Four of these bars hang the laminated core of a linear motor under its carriage: 2,000 a year, all alike. The magnets pull the core down with 2.8 kN, so 700 N a bar.

Datum: the core's back face, at the middle of its 70 mm width. The bar slides into a T-slot across the core: 9.2 wide for the first 3 mm down, then 14.8 wide and 3.2 high. Two M5 screws come down from the carriage at ±22 across the core and reach 5.5 below the back. The core must be drawn tight against the carriage.

Two 5 mm pins under the carriage, 5 long, locate the core. One enters an end bar at +10, the other the opposite end bar at −10, and their spacing along the core won't be exact. An M3 screw in one end face, 3.3 down, takes the earth wire, and every sheet must be earthed. Resin is cast round core and bars before they go under the carriage: the mould's plate holds the bars at the carriage's hole pattern and plugs their holes.

The bar is a T milled from S235: strong enough for threads, and magnetic, so it doesn't leave a hole in the core's back. It runs the full 70 mm.

The foot is 14 x 3 and bears on the lips with 2.4 mm a side. It stays bare, so it touches the cut edge of every sheet and earths them all.

The neck is 9 wide and stops 0.2 below the core's back. The screws therefore clamp the core to the carriage and not the bar. That leaves 5.3 mm of M5 thread in use, for 350 N a screw.

Each bar has both a round pin hole at +10 and a slot at −10, 6 long in the core's direction. One drawing then serves both ends, and the slot takes up the spacing error. The M3 earth thread is 6.5 deep, and its core hole ends short of the nearer M5 hole.

The part in build123d (millimetres):

```python
"""Core bar. The core's back lies at z = 0. The bar stays bare, and its foot bears on the cut edge of every sheet, so it earths them all."""

from build123d import *

COARSE = {3: 0.5, 4: 0.7, 5: 0.8, 6: 1.0}  # ISO 261 pitches
RUNOUT = 3  # pitches drilled beyond a blind thread
LEAD = 0.3  # lead-in chamfer of holes
DOWEL_D = 5
DOWEL_SLIP = 5.03
DOWEL_SLOT, SLOT_LEAD = (6, 5.05), 0.8  # the second dowel of a pair stands in a slot, which takes up the error of their pitch
REAM_STOCK = 0.2
SHEET_T, SHEETS = 0.5, 140
STACK = SHEET_T * SHEETS
BAR_NECK, BAR_FOOT, BAR_LIP, BAR_FOOT_T, BAR_BELOW = 9, 14, 3, 3, 0.2  # T-bars, set just below the core's back
BAR_SCREW_Y = 22
BAR_DOWEL_Y = 10
BAR_EARTH_Z, BAR_EARTH_THREAD = -3.3, 6.5  # M3 in the bar's end, for the core's earth wire
SIDES = (-1, 1)
DOWN = (Align.CENTER, Align.CENTER, Align.MAX)


def on(face, level, spots):
    """A place for each spot on the face that looks along face ("+X" to "-Z") and lies at level."""
    k = "XYZ".index(face[1])
    out = [0, 0, 0]
    out[k] = int(face[0] + "1")
    return [Location(Plane(origin=(*p[:k], level, *p[k:]), z_dir=out, x_dir=(0, 1, 0) if k == 0 else (1, 0, 0))) for p in spots]


def bored(places, *steps, lead=LEAD):
    """A stepped hole at each place: (diameter, depth) from the widest on, with a lead-in."""
    with Locations(*places):
        for d, depth in steps:
            Cylinder(d / 2, depth, align=DOWN, mode=Mode.SUBTRACT)
        if lead:
            Cone(steps[0][0] / 2, steps[0][0] / 2 + lead, lead, align=DOWN, mode=Mode.SUBTRACT)


def tapped(places, d, depth):
    """A blind metric thread at each place, with its core hole."""
    bored(places, (d, depth), (d - COARSE[d], depth + RUNOUT * COARSE[d]))


def slotted(place, depth, pilot):
    """A dowel's slot along the place's x, drawn out from a drilled hole that is pilot deep."""
    bored([place], (DOWEL_D - REAM_STOCK, pilot), lead=SLOT_LEAD)
    with BuildSketch(mode=Mode.PRIVATE) as slot:
        SlotOverall(*DOWEL_SLOT)
    extrude(place * slot.sketch, amount=-depth, mode=Mode.SUBTRACT)


def slab(xs, ys, zs, mode=Mode.ADD):
    """A box between two values on each axis."""
    with Locations((sum(xs) / 2, sum(ys) / 2, sum(zs) / 2)):
        Box(abs(xs[1] - xs[0]), abs(ys[1] - ys[0]), abs(zs[1] - zs[0]), mode=mode)


def both(size, middle=0):
    return middle - size / 2, middle + size / 2


height = BAR_LIP + BAR_FOOT_T
with BuildPart() as bar:
    slab(both(BAR_FOOT), both(STACK), (-height, -BAR_LIP))
    slab(both(BAR_NECK), both(STACK), (-BAR_LIP, -BAR_BELOW))
    bored(on("+Z", -BAR_BELOW, [(0, s * BAR_SCREW_Y) for s in SIDES]), (5, height))
    bored(on("+Z", -BAR_BELOW, [(0, BAR_DOWEL_Y)]), (DOWEL_SLIP, height))
    slotted(on("+Z", -BAR_BELOW, [(0, -BAR_DOWEL_Y)])[0], height, height)
    tapped(on("+Y", STACK / 2, [(0, BAR_EARTH_Z)]), 3, BAR_EARTH_THREAD)

result = bar.part
```
